- Last mechanical stop of a screw-driven lift, used only if the upper limit switch fails.
- Datum: the outer face of a 4 mm steel plate with a reamed 21 mm bore, which carries this part. Ball bearings lie directly behind the plate and must not be touched.
- A turning 16 mm lead screw runs through the middle.
- A steel block travels along the screw towards the plate. It must stop 24.2 mm from the datum. Its face has a 24 mm hole in the middle.
- Links move 21 mm to each side of the axis.
- Four M4 cap screws hold the plate. Their heads, 7 mm across and 4 mm high, stand on the datum face, 14 mm to each side of the axis and 12 mm above and below it.
- Force: 1.1 kN when all four corners meet together, 4.4 kN if this one meets alone.
- 1,200 are needed yearly.

A stop that is rarely met should neither damage the block nor mark the screw if it touches it. Acetal rod does both jobs and turns quickly.

The body is 24.2 mm long and 28 mm across. The block touches it only outside the 24 mm hole, on 161 mm². That gives 7 MPa in the shared case and 27 MPa if one collar takes everything, which acetal bears.

The 17 mm bore leaves 0.5 mm all round the screw. A spigot of 21.1 mm is pressed into the 21 mm bore, so no screws are needed. At 3.5 mm long it ends half a millimetre short of the plate's back and stays off the bearings. A small chamfer starts it in the hole.

CAD program (FreeCAD, mm):

```python
"""Stop collar. Pressed into the bearing cap; the moving block meets it just past the upper switch."""

import math
import FreeCAD as App
import Part
from FreeCAD import Vector

STROKE = 60
LINK_L = 150
LINK_ANGLE = 20
PIVOT_X = 198
LINK_RUN, LINK_RISE = LINK_L * math.cos(math.radians(LINK_ANGLE)), LINK_L * math.sin(math.radians(LINK_ANGLE))
BLOCK_X = PIVOT_X - LINK_RUN
OVERRUN = 2  # hard stop beyond the upper switch
GUIDE_TRAVEL = LINK_RUN - math.sqrt(LINK_L**2 - (LINK_RISE + STROKE + OVERRUN) ** 2)
SEAT_X = 140
BLOCK_T = 24
BEARING_CAP_T = 4
BEARING_SHOULDER_D = 21
COLLAR_D, COLLAR_BORE, COLLAR_SPIGOT_L, COLLAR_PRESS = 28, 17, 3.5, 0.1  # the upper hard stop
COLLAR_L = SEAT_X - 0.1 - BEARING_CAP_T - BLOCK_X - BLOCK_T / 2 - GUIDE_TRAVEL


def lathed(*corners):
    """The half section (radius, z) of a round piece."""
    points = [Vector(radius, 0, z) for radius, z in corners]
    return Part.Face(Part.makePolygon(points + points[:1]))


bore, spigot, r = COLLAR_BORE / 2, (BEARING_SHOULDER_D + COLLAR_PRESS) / 2, COLLAR_D / 2
half = lathed((bore, -COLLAR_SPIGOT_L), (spigot - 0.5, -COLLAR_SPIGOT_L), (spigot, 0.5 - COLLAR_SPIGOT_L), (spigot, 0), (r, 0), (r, COLLAR_L), (bore, COLLAR_L))
collar = half.revolve(Vector(0, 0, 0), Vector(0, 0, 1), 360)

result = collar
Part.show(result)
```
